A servo motor hangs shaft-down in a robot's turret and turns it through a large gear. Needed: the small gear on the motor shaft, 400 a year.

Depths are measured down from the motor's flange face.
- Shaft: 22 mm, with a shoulder at 8 and its end at 45. A 6 mm key lies between 10 and 43.
- Mating gear: 99 teeth, module 1.5, 20° pressure angle, teeth from 26 to 42, axis 99 mm away.
- The motor is lifted out with this part on it, through a 58 mm bore.
- Peak torque is 14 N m in both directions, at about 3,060 rpm.
- It runs in grease. It must not creep along the shaft.

The centre distance fixes the teeth: 2 × 99 / 1.5 − 99 = 33. Their tip circle is 52.5 mm, which passes the 58 mm bore with 2.7 mm to spare all round.

The toothed part is 18 mm long, from 25 to 43, so it covers the mating face by 1 mm at both ends even if the levels are slightly off. A 36 mm hub runs up from it to the shaft's shoulder and sets the height without a spacer. An M5 set screw in the hub, a quarter turn from the keyway, keeps the pinion against that shoulder.

The keyway is broached right through. At 14 N m the key carries 1.3 kN on about 27 × 2.4 mm, or 20 MPa. Between keyway and tooth root 9 mm of steel remain.

16MnCr5 is turned, hobbed and case hardened on the teeth, because this gear makes three turns for each one of its mate. The bore is ground last.

CAD program (build123d, mm):

```python
"""J1 pinion, on the motor that turns the turret. z points up along the shaft, and the motor's flange face lies at z = 196: a depth below it is 196 - z."""

import math
from collections import namedtuple
from build123d import *

STOCK = 2.5
PITCH = {3: 0.5, 4: 0.7, 5: 0.8, 6: 1, 8: 1.25, 10: 1.5, 12: 1.75, 16: 2}
TAP_DRILL = {3: 2.5, 4: 3.3, 5: 4.2, 6: 5, 8: 6.8, 10: 8.5, 12: 10.2}
DRILL_POINT = 0.18  # length of a 140 degree point, in diameters
REAM_STOCK, REAM_RUN_OUT = 0.2, 1  # the drill before a reamer is so much smaller, and in a blind hole so much deeper
X, Y, Z = Vector(1, 0, 0), Vector(0, 1, 0), Vector(0, 0, 1)
CUT = Mode.SUBTRACT


def point(up, level, u=0, v=0):
    """A point on a face square to an axis: u and v are y and z on an x face, x and z on a y face, x and y on a z face."""
    return Vector(level, u, v) if up.X else Vector(u, level, v) if up.Y else Vector(u, v, level)


def points(up, level, places):
    return [point(up, level, u, v) for u, v in places]


def seat(at, up):
    return Plane(origin=at, x_dir=Y if up.X else X, z_dir=up)


def polar(radius, angle, u=0, v=0):
    return u + radius * math.cos(math.radians(angle)), v + radius * math.sin(math.radians(angle))


def rounded(u0, u1, v0, v1, r=0):
    return [(u0, v0, r), (u1, v0, r), (u1, v1, r), (u0, v1, r)]


def inset(corners, wall):
    """The outline that lies one wall inside a counter-clockwise one."""
    inner = []
    for before, (u, v, r), after in zip(corners[-1:] + corners[:-1], corners, corners[1:] + corners[:1]):
        a, b = Vector(u - before[0], v - before[1]).normalized(), Vector(after[0] - u, after[1] - v).normalized()
        shift = Z.cross(a + b) * (wall / (1 + a.dot(b)))
        inner.append((u + shift.X, v + shift.Y, max(r - math.copysign(1, a.cross(b).Z) * wall, 0) if r else 0))
    return inner


def outline(up, level, corners):
    """A sketch of straight sides through corners (u, v, radius)."""
    tips = [point(up, level, u, v) for u, v, _ in corners]
    bends = []
    for before, tip, after, (_, _, r) in zip(tips[-1:] + tips[:-1], tips, tips[1:] + tips[:1], corners):
        a, b = (before - tip).normalized(), (after - tip).normalized()
        half = math.acos(a.dot(b)) / 2
        bends.append((tip + a * (r / math.tan(half)), tip + (a + b).normalized() * (r / math.sin(half) - r), tip + b * (r / math.tan(half))))
    edges = []
    for (start, middle, end), following in zip(bends, bends[1:] + bends[:1]):
        if (end - start).length > 1e-6:
            edges.append(Edge.make_three_point_arc(start, middle, end))
        if (following[0] - end).length > 1e-6:
            edges.append(Edge.make_line(end, following[0]))
    return Face(Wire(edges))


def pad(up, corners, start, end, mode=Mode.ADD, draft=0):
    """Extrudes an outline from one level to another; with draft it narrows toward the end."""
    sketch = outline(up, start, corners)
    if draft:
        return loft([sketch, outline(up, end, inset(corners, abs(end - start) * math.tan(math.radians(draft))))], ruled=True, mode=mode)
    return extrude(sketch, amount=abs(end - start), dir=point(up, end - start), mode=mode)


def rise(length, angle=1):
    return abs(length) * math.tan(math.radians(angle))


def turned(profile, where=Plane.XY, mode=Mode.ADD):
    """Revolves a profile of (diameter, level) or (diameter, level, chamfer) corners."""
    return revolve(Face(Wire.make_polygon([where.from_local_coords((d / 2, 0, z)) for d, z in contour(profile)])), Axis(where.origin, where.z_dir), mode=mode)


def contour(profile):
    corners = []
    for before, (d, z, *edge), after in zip(profile[-1:] + profile[:-1], profile, profile[1:] + profile[:1]):
        for other in (before, after) if edge else ():
            share = edge[0] / math.hypot((other[0] - d) / 2, other[1] - z)
            corners.append((d + (other[0] - d) * share, z + (other[1] - z) * share))
        corners += [] if edge else [(d, z)]
    return corners


Facing = namedtuple("Facing", "name up level corners high", defaults=[STOCK + 1])
RingFace = namedtuple("RingFace", "name up level d inner at high", defaults=[0, (0, 0), STOCK + 1])
Pocket = namedtuple("Pocket", "name up level corners high")
Bore = namedtuple("Bore", "name up level d depth cored lead at above slope", defaults=[0, 0, (0, 0), 0, 45])  # the lead-in's depth, and its slope to the axis
Groove = namedtuple("Groove", "name up level d width bore at", defaults=[(0, 0)])
Tapped = namedtuple("Tapped", "name up level places size depth through pitch run_out", defaults=[False, None, 2.5])  # run_out: pitches by which the drill goes deeper than the tap
Drilled = namedtuple("Drilled", "name up level places d depth kind", defaults=["through"])  # through, flat, blind, reamed, blind reamed
Slot = namedtuple("Slot", "name up level ends width high")  # ends: the centres of its round ends


def drill_depth(holes):
    return holes.depth + holes.run_out * (holes.pitch or PITCH[holes.size])


def core_drill(holes):
    return holes.size - holes.pitch if holes.pitch else TAP_DRILL[holes.size]


def section(f):
    """Half section of a round feature, from its face down."""
    if isinstance(f, RingFace):
        return [(f.inner, 0), (f.d, 0), (f.d, f.high), (f.inner, f.high)]
    if isinstance(f, Groove):
        return [(0, 0), (f.d, 0), (f.d, f.width), (0, f.width)]
    if isinstance(f, Bore):
        mouth = [(f.d, -f.lead), (f.d + 2 * rise(f.lead, f.slope), 0)] if f.lead else [(f.d, f.above)]
        return [(0, -f.depth), (f.d, -f.depth), *mouth, (0, mouth[-1][1])]
    if isinstance(f, Tapped) and not f.through:
        d, deep = core_drill(f), drill_depth(f)
        return [(0, -deep - DRILL_POINT * d), (d, -deep), (d, -f.depth), (f.size, -f.depth), (f.size, 1), (0, 1)]
    if isinstance(f, Drilled) and f.kind == "blind":
        return [(0, -f.depth - DRILL_POINT * f.d), (f.d, -f.depth), (f.d, 1), (0, 1)]
    if isinstance(f, Drilled) and f.kind == "blind reamed":
        d, deep = f.d - REAM_STOCK, f.depth + REAM_RUN_OUT
        return [(0, -deep - DRILL_POINT * d), (d, -deep), (d, -f.depth), (f.d, -f.depth), (f.d, 1), (0, 1)]
    d = f.size if isinstance(f, Tapped) else f.d
    deep = f.depth + (0 if isinstance(f, Drilled) and f.kind == "flat" else 0.5)
    return [(0, -deep), (d, -deep), (d, 1), (0, 1)]


def machine(features):
    """Cuts a list of machined features."""
    cutters = []
    for f in features:
        if isinstance(f, (Facing, Pocket)):
            cutters.append(extrude(outline(f.up, f.level, f.corners), amount=f.high, dir=f.up, mode=Mode.PRIVATE))
        elif isinstance(f, Slot):
            ((u0, v0), (u1, v1)), r = sorted(f.ends), f.width / 2
            cutters.append(extrude(outline(f.up, f.level, rounded(u0 - r, u1 + r, v0 - r, v1 + r, r)), amount=f.high, dir=f.up, mode=Mode.PRIVATE))
        else:
            places = f.places if isinstance(f, (Tapped, Drilled)) else [f.at]
            cutters += [turned(section(f), seat(at, f.up), Mode.PRIVATE) for at in points(f.up, f.level, places)]
    add(cutters, mode=CUT)


Motor = namedtuple("Motor", "frame length flange spigot circle hole shaft shaft_length shoulder key")
MAIN_MOTOR = Motor(130, 192, 12, 110, 145, 9, 22, 45, 8, 6)
J1_MODULE = 1.5
J1_PINION_TEETH = 33
J1_MOTOR_Z = 196
PRESSURE_ANGLE = 20
BACKLASH = 0.06
Gear = namedtuple("Gear", "module teeth start end shift backlash", defaults=[0, BACKLASH])


def tip_d(gear):
    return gear.module * (gear.teeth + 2 + 2 * gear.shift)


def half_tooth(module, teeth, radius, shift, backlash):
    """Half the angle that an involute tooth takes at a radius."""
    pressure = math.radians(PRESSURE_ANGLE)
    here = math.acos(min(module * teeth / 2 * math.cos(pressure) / radius, 1))
    thick = module * (math.pi / 2 + 2 * shift * math.tan(pressure)) - backlash
    return math.degrees(thick / (module * teeth) + math.tan(pressure) - pressure - math.tan(here) + here)


def cut_teeth(gear):
    """Cuts the gaps; a tooth stands on +x."""
    root, tip = tip_d(gear) / 2 - 2.25 * gear.module, tip_d(gear) / 2 + 0.1
    start = max(root, gear.module * gear.teeth / 2 * math.cos(math.radians(PRESSURE_ANGLE)))
    flank = [(r, half_tooth(gear.module, gear.teeth, r, gear.shift, gear.backlash)) for r in (root, start, (start + tip) / 2, tip)]
    left, right = [[Vector(*polar(r, 180 / gear.teeth + side * (180 / gear.teeth - a)), gear.start) for r, a in flank] for side in (1, -1)]
    edges = [Edge.make_three_point_arc(*left[1:]), Edge.make_three_point_arc(*right[1:]), Edge.make_line(left[0], right[0]),
             *Wire.make_polygon([left[3], left[3] * 1.02 - Z * (0.02 * gear.start), right[3] * 1.02 - Z * (0.02 * gear.start), right[3]], close=False).edges()]
    if start > root:
        edges += [Edge.make_line(*left[:2]), Edge.make_line(*right[:2])]
    gap = extrude(Face(Wire(edges)), amount=gear.end - gear.start, dir=Z, mode=Mode.PRIVATE)
    with PolarLocations(0, gear.teeth):
        add(gap, mode=CUT)


Keyway = namedtuple("Keyway", "width to")  # DIN 6885


def cut_keyway(keyway, start, end):
    pad(Z, rounded(0, keyway.to, -keyway.width / 2, keyway.width / 2), start, end, CUT)


J1_PINION = Gear(J1_MODULE, J1_PINION_TEETH, 153, 171)
J1_HUB_D, J1_HUB_TOP, J1_SET_SCREW_Z, MAIN_KEYWAY = 36, J1_MOTOR_Z - MAIN_MOTOR.shoulder, 180, Keyway(6, 13.8)
J1_PINION_BLANK = [(MAIN_MOTOR.shaft, J1_PINION.start, 0.5), (tip_d(J1_PINION), J1_PINION.start, 0.5), (tip_d(J1_PINION), J1_PINION.end, 0.5),
                   (J1_HUB_D, J1_PINION.end), (J1_HUB_D, J1_HUB_TOP, 0.5), (MAIN_MOTOR.shaft, J1_HUB_TOP, 0.5)]
J1_PINION_CUTS = [Tapped("set screw", Y, J1_HUB_D / 2, [(0, J1_SET_SCREW_Z)], 5, (J1_HUB_D - MAIN_MOTOR.shaft) / 2, True)]

with BuildPart() as pinion:
    turned(J1_PINION_BLANK)
    cut_teeth(J1_PINION)
    cut_keyway(MAIN_KEYWAY, J1_PINION.start, J1_HUB_TOP)
    machine(J1_PINION_CUTS)

result = pinion.part
```
